- Job: rear cross member of a spraying drone's frame. It ties two side beams together and divides the wet battery well in front from the power electronics behind.
- Datum: the member's middle; x across the aircraft, z up.
- Side beams: inner faces at x = ±150.
- Corner plates: lie on z = ±32. Above and below they have M4 clearance holes at x = ±100, ±119 and ±138, and 5 mm pin holes at ±109.5, all on the centre line.
- Battery socket on top: M4 at x = ±57. Electronics tray below: M4 at x = ±35 and ±84.
- Two tail brackets: root faces 12.5 mm behind the datum, M4 threads at x = ±128.5, z = ±24.5.
- Room: the battery begins 20 mm in front of the datum.
- Load: 334 N of rotor thrust, 562 mm outside each side beam, bends it with 188 N m.
- Spray must not pass through to the electronics.
- 500 a year.

The plates fix the height at 64 mm and the side beams the length at 300 mm. What is left to choose is the section. A closed box resists bending and also makes the wall between the wet and dry bays, so I put no openings for leads through it.

I extrude it in 6063-T6, 25 mm wide. The webs need only 1.5 mm, but M4 threads and pins need depth, so top and bottom are 4.5 mm thick and the webs thicken to 4.5 mm beyond 23 mm from the middle. With the 5 mm pin holes taken off, the section modulus is about 7,400 mm3: 188,000 / 7,400 = 25 MPa, far below the alloy's yield of about 170.

The tail brackets' screws pass right through both thickened walls, at 24.5 mm above and below the middle, so tightening them doesn't crush a thin web. The length is sawn and all holes are drilled and tapped in one jig, then it is anodised against the spray.

CAD program (build123d, mm):

```python
"""Rear beam. Only the tail brackets' screws pass through it, no leads, and so it screens the power board's bay from the battery's well."""

from collections import namedtuple
from build123d import *

Bore = namedtuple("Bore", "at way d depth kind", defaults=["through"])  # kind: through, blind, ream, tap, blind tap
PITCH = {3: 0.5, 4: 0.7, 5: 0.8, 6: 1, 10: 1, 16: 1.5}  # M10 and M16 are fine
CLEAR = {3: 3.4, 4: 4.5, 5: 5.5, 6: 6.6}
UP, DOWN, BOTH = (0, 0, 1), (0, 0, -1), (1, -1)
BEAM_W, BEAM_H, BEAM_R = 25, 64, 2
BEAM_WALL, BEAM_LAND, LAND_Z = 1.5, 4.5, 23  # the walls thicken where screws go in
FRAME_Y = 175
BAY_Y = FRAME_Y - BEAM_W
CROSS_SCREW_Y = (100, 119, 138)
WALL_SCREW_Z = 24.5
DOWEL_D = 5
CROSS_DOWEL_Y = 109.5
TRAY_SCREW_Y = (-84, -35, 35, 84)
TAIL_RAIL_Y = 128.5
PLUG_SCREW_Y = 57


def outline(points):
    """A sketch through (x, y) or (x, y, corner radius)."""
    turn = sum(a[0] * b[1] - b[0] * a[1] for a, b in zip(points, [*points[1:], points[0]]))
    with BuildSketch() as shape:
        Polygon(*[p[:2] for p in points[::1 if turn > 0 else -1]], align=None)
        for x, y, radius in (p for p in points if len(p) > 2):
            fillet(shape.vertices().sort_by_distance((x, y, 0))[0], radius)
    return shape.sketch


def drill(bores):
    """Cuts holes; a blind one ends in the drill's point, three pitches under its thread."""
    cutters = []
    for at, way, d, depth, kind in bores:
        steps = [(0, -0.5), (d / 2, -0.5), (d / 2, depth)]
        if kind == "blind tap":
            d, floor = d - PITCH[d], depth + 3 * PITCH[d]
            steps += [(d / 2, depth), (d / 2, floor)]
        steps.append((0, steps[-1][1] + (0.3 * d if "blind" in kind else 0)))
        section = Face(Wire.make_polygon([(r, 0, z) for r, z in steps]))
        cutters.append(Plane(at, z_dir=way) * Solid.revolve(section, 360, Axis.Z))
    add(cutters, mode=Mode.SUBTRACT)


def walls(at, way):
    """The two opposite walls of a beam, as (place, direction) of a hole from outside."""
    return [(Vector(at) - Vector(way) * s * (BEAM_H if way == DOWN else BEAM_W) / 2, Vector(way) * s) for s in BOTH]


CROSS_BEAM_HOLES = [
    *[Bore(*wall, 4, BEAM_LAND + 0.5, "tap") for x in CROSS_SCREW_Y for s in BOTH for wall in walls((s * x, 0, 0), DOWN)],
    *[Bore(*wall, DOWEL_D, BEAM_LAND + 1) for s in BOTH for wall in walls((s * CROSS_DOWEL_Y, 0, 0), DOWN)],
    *[Bore((s * PLUG_SCREW_Y, 0, BEAM_H / 2), DOWN, 4, BEAM_LAND + 0.5, "tap") for s in BOTH],
    *[Bore((x, 0, -BEAM_H / 2), UP, 4, BEAM_LAND + 0.5, "tap") for x in TRAY_SCREW_Y]]
REAR_BEAM_HOLES = [*CROSS_BEAM_HOLES, *[Bore((s * TAIL_RAIL_Y, BEAM_W / 2, b * WALL_SCREW_Z), (0, -1, 0), CLEAR[4], BEAM_W + 1) for s in BOTH for b in BOTH]]


def beam_hollow():
    quarter = [(BEAM_W / 2 - BEAM_WALL, LAND_Z - 2), (BEAM_W / 2 - BEAM_LAND, LAND_Z), (BEAM_W / 2 - BEAM_LAND, BEAM_H / 2 - BEAM_LAND)]
    return [(a * y, b * z) for a, b in ((1, 1), (-1, 1), (-1, -1), (1, -1)) for y, z in quarter[::a * b]]


def beam_section():
    with BuildSketch() as section:
        RectangleRounded(BEAM_W, BEAM_H, BEAM_R)
        add(outline(beam_hollow()), mode=Mode.SUBTRACT)
    return section.sketch


half_length = BAY_Y
holes = REAR_BEAM_HOLES

with BuildPart() as part:
    extrude(Plane.YZ * beam_section(), half_length, both=True)
    drill(holes)

result = part.part
```
